Pupils join two pieces of a robot's lifting hook with this fastener, pushing it in and taking it out by hand many times. It goes through 5.7 mm holes in a stack 15.0 mm thick, measured from the face under its head, and must hold behind the far face, which in some places is the floor of a pocket 7 x 4.2 mm and 3 mm deep. Nothing may stand out of this pocket, as a link of the hook swings close past its mouth. Where the pieces meet, 6 or 9 mm from the head, it takes up to 60 N crosswise; with six in each robot, 6,000 are needed a year.

Repeated snapping asks for a springy, slippery plastic, and the number for a mould: acetal, injection moulded. The shank is 5.4 mm round with flats at 3.7 mm. Parted between the flats, the tool needs no slides, and the pin fits the narrow pocket.

The grip is 15.2 mm, 0.2 mm more than the stack. Beyond it the split end carries barbs 6.5 mm across, which catch 0.4 mm behind each side of the hole, and the nose is 1.9 mm long, so it stays inside the pocket; there bare fingers cannot pinch it. The tip ends 0.9 mm below the pocket's mouth, and barbs with square shoulders would not yield to a pull, which would fall short of removal by hand. These shoulders therefore slope at 45° over their full height of 0.55 mm and meet the hole's edge at the grip, so that a pull on the loop closes the prongs: at about 2.4 N a prong and a friction of 0.2, it takes 2 x 2.4 x 1.2/0.8 = 7 N, and the pin holds endwise against no more than that. Each prong is 1.5 mm thick and about 10 mm long; bending it 0.4 mm strains it by 1.5 x 1.5 x 0.4/10² = 0.9%. The tips meet after 1.3 mm, before a hard pinch can overstrain them.

Even through the slit about 9.4 mm² remains, so 60 N gives under 7 MPa in shear. The head is a loop 8 mm long, to pull by.

The part in FreeCAD (millimetres):

```python
"""Long pin."""

import math

import FreeCAD as App
import Part
from FreeCAD import Vector

GRID = 9
THIN = 3  # the stack is GRID + 2 * THIN thick
HOLE_D = 5.7
SHAFT_D, SHAFT_FLAT = 5.4, 3.7
PLAY = 0.2  # between faces that slide
LOOP_W, LOOP_L, LOOP_R, EYE = 7.5, 8, 2.8, 3.4
BARB, BARB_LAND, PIN_NOSE, PIN_SLIT, PIN_SLIT_L, PIN_TIP_GAP = 0.4, 0.7, 1.9, 2.4, 11.5, 1.3  # the pins' split ends
LONG_GRIP = 2 * THIN + GRID + PLAY


def shaft_section():
    """Round with two flats; the flats face y."""
    radius, y = SHAFT_D / 2, SHAFT_FLAT / 2
    x = math.sqrt(radius**2 - y**2)
    return Part.Face(Part.Wire([
        Part.LineSegment(Vector(-x, -y, 0), Vector(x, -y, 0)).toShape(),
        Part.Arc(Vector(x, -y, 0), Vector(radius, 0, 0), Vector(x, y, 0)).toShape(),
        Part.LineSegment(Vector(x, y, 0), Vector(-x, y, 0)).toShape(),
        Part.Arc(Vector(-x, y, 0), Vector(-radius, 0, 0), Vector(-x, -y, 0)).toShape(),
    ]))


def loop_head(width=LOOP_W, eye=EYE):
    """The pin's pulling loop, standing on z = 0."""
    head = Part.makeBox(width, SHAFT_FLAT, LOOP_L, Vector(-width / 2, -SHAFT_FLAT / 2, 0))
    corners = [e for e in head.Edges
               if e.CenterOfMass.z > LOOP_L - 0.01 and abs(e.CenterOfMass.x) > width / 2 - 0.01]
    head = head.makeFillet(LOOP_R, corners)
    opening = Part.makeBox(eye, SHAFT_FLAT, EYE, Vector(-eye / 2, -SHAFT_FLAT / 2, LOOP_L / 2 + 0.2 - EYE / 2))
    opening = opening.makeFillet(0.9, [e for e in opening.Edges if abs(e.CenterOfMass.y) < 0.01])
    head = head.cut(opening)
    rims = [e for e in head.Edges
            if abs(e.CenterOfMass.y) > SHAFT_FLAT / 2 - 0.01 and e.CenterOfMass.z > 0.01]
    return head.makeChamfer(0.4, rims)


grip = LONG_GRIP

r, barb, end = SHAFT_D / 2, HOLE_D / 2 + BARB, grip + PIN_NOSE

# the barbs are as round as the shank, so that their corners need no more pinch than their crests
side = barb - r
profile = [  # radius, z
    (r - (barb - r + 0.2), -end),
    (r, -grip - BARB_LAND),
    (r, -grip - BARB),
    (r - PLAY - BARB, PLAY - grip),  # the shoulders' slope meets the hole's edge at the grip, so that a pull on the loop closes the prongs
]
points = [Vector(side, 0, -end)] + [Vector(side, -y, z) for y, z in profile] + [Vector(side, 0, PLAY - grip)]
half = Part.Face(Part.makePolygon(points + points[:1]))
right = half.revolve(Vector(side, 0, 0), Vector(0, 0, 1), 180)
left = right.rotated(Vector(0, 0, 0), Vector(0, 0, 1), 180)
points = [Vector(-side, -y, z) for y, z in profile] + [Vector(-side, y, z) for y, z in reversed(profile)]
middle = Part.Face(Part.makePolygon(points + points[:1])).extrude(Vector(2 * side, 0, 0))
barbs = middle.multiFuse([right, left]).removeSplitter()
barbs = barbs.common(Part.makeBox(LOOP_W, SHAFT_FLAT, 2 * end, Vector(-LOOP_W / 2, -SHAFT_FLAT / 2, -end)))

shank = shaft_section().extrude(Vector(0, 0, -grip - BARB))
pin = shank.fuse(barbs).removeSplitter()

x, y = PIN_SLIT / 2, -SHAFT_FLAT
low = 1 - end + x
high = PIN_SLIT_L - end - x
slit = Part.Face(Part.Wire([
    Part.LineSegment(Vector(x, y, low), Vector(x, y, high)).toShape(),
    Part.Arc(Vector(x, y, high), Vector(0, y, high + x), Vector(-x, y, high)).toShape(),
    Part.LineSegment(Vector(-x, y, high), Vector(-x, y, low)).toShape(),
    Part.Arc(Vector(-x, y, low), Vector(0, y, low - x), Vector(x, y, low)).toShape(),
])).extrude(Vector(0, 2 * SHAFT_FLAT, 0))
# the tips meet before a pinch overstrains the prongs
tip_gap = Part.makeBox(PIN_TIP_GAP, 2 * SHAFT_FLAT, PIN_SLIT_L,
                       Vector(-PIN_TIP_GAP / 2, -SHAFT_FLAT, -end - PIN_SLIT_L / 2))
pin = pin.cut(slit).cut(tip_gap)

result = pin.fuse(loop_head()).removeSplitter()
Part.show(result)
```
